A sealed electronics case rides on four rubber mounts inside a mobile robot's welded steel frame. One part on each side carries two of the mounts and joins a front post to a rear post.

Datum: centre of the front post, x to the rear, y outward.
- Posts are 25 mm square steel tube; the rear post's centre is at x 248, y 55.
- The part joins the front post's outer face (y 12.5) to the rear post's inner face (y 42.5).
- Mounts are 20 mm across with M6 studs 10 mm long, at x 19 and x 275, y 27.5. They screw in from above.
- The case weighs 5 kg; allow 3 g, about 37 N a mount.
- Outdoor use, conducting dust.
- 20 a year.

The two post faces are 30 mm apart, so a 30 mm flat bar fits between them and is welded along its edges with no brackets. Mild steel suits the frame's welding and coating.

Strength hardly matters. The rear mount overhangs its post by 14.5 mm, and 37 N there makes 0.5 N m, under 2 MPa in the bar. The thread sets the thickness: 8 mm gives an M6 stud 8 mm of engagement, and the 10 mm stud comes 2 mm out below.

The bar starts flush with the front post's front face and ends 12 mm past the rear mount's centre, which makes it 299.5 mm long. It is sawn to length, then drilled and tapped in a jig. The part is symmetrical about its length, so one bar serves both sides.

CAD program (CadQuery, mm):

```python
"""Shelf bar. The origin lies 55 behind the front post's centre and 27.5 outward of it, in the middle of the bar's width and thickness."""

import cadquery as cq

SIDES = (-1, 1)  # left (-y) and right (+y)
POST = 25
POST_X = (-55, 193)
POST_Y = (100, 155)
SHELF_X, SHELF_Y, SHELF_W = (POST_X[0] - POST / 2, 232), sum(POST_Y) / 2, POST_Y[1] - POST_Y[0] - POST
SHELF_T = 8
CASE_X = 92
CASE = (236, 276)
CASE_EAR = 20
MOUNTS = [(CASE_X + a * (CASE[0] + CASE_EAR) / 2, b * SHELF_Y) for a in SIDES for b in SIDES]

SHELF_HOLES = [(x, 0) for x, y in MOUNTS if y > 0]

bar = (
    cq.Workplane("XY", origin=(SHELF_X[0], 0, 0))
    .box(SHELF_X[1] - SHELF_X[0], SHELF_W, SHELF_T, centered=(False, True, True))
    .faces(">Z")
    .workplane(origin=(0, 0, 0))
    .pushPoints(SHELF_HOLES)
    .hole(6)
)

result = bar
```
